On the spindle of a magnetically levitated pump, a stack of rings with 29 mm bore and 39.6 mm outside diameter must be clamped against a shoulder, tightly enough to pass on 0.22 N m of motor torque at 36,500 rpm. Taking the stack's lower face as datum, the shaft's M24 × 1 thread reaches 5.5 mm below it, a fixed bearing retainer lies 6.8 mm below it, and the iron of an inductive position sensor begins 1.5 mm above it. The finished spindle is lowered through a bearing of 40 mm bore; nitrogen surrounds it in service, with traces of chlorine when that supply is off, and 600 spindles are made a year.

The bearing's 40 mm bore limits the outside, so the nut is 39 mm across and passes with 0.5 mm to spare all round. That still covers nearly the whole face of the last ring.

It is 5 mm thick. This gives five turns of the M24 × 1 thread and leaves 1.8 mm to the fixed retainer below.

A hexagon within 39 mm would cut away much of the clamping face. Two 3 mm holes, opposite each other on a 32 mm circle, take a pin spanner instead and keep the nut balanced.

Stainless 304 needs no plating against the gas, and it is nearly non-magnetic, so it draws little of the nearby sensor's field. At the rim, spinning alone gives at most 7,900 × (0.0195 × 3,822)² = 44 MPa before the notch effect of the holes, against a yield of about 205 MPa.

The nut is turned and threaded on the lathe, then drilled.

The model, in CadQuery:

```python
"""Stack nut. Clamps the stack of rings against the shaft's shoulder.

Z = 0 is the nut's lower face; its upper face, at Z = 5, bears on the stack's lower face.
"""

import cadquery as cq

STACK_M = 24
STACK_NUT_R = 19.5
STACK_NUT_H = 5
STACK_PIN_R = 16
PIN_D = 3

result = (
    cq.Workplane("XY")
    .circle(STACK_NUT_R)
    .circle(STACK_M / 2)
    .extrude(STACK_NUT_H)
    .pushPoints([(STACK_PIN_R, 0), (-STACK_PIN_R, 0)])
    .circle(PIN_D / 2)
    .cutThruAll()
)
```
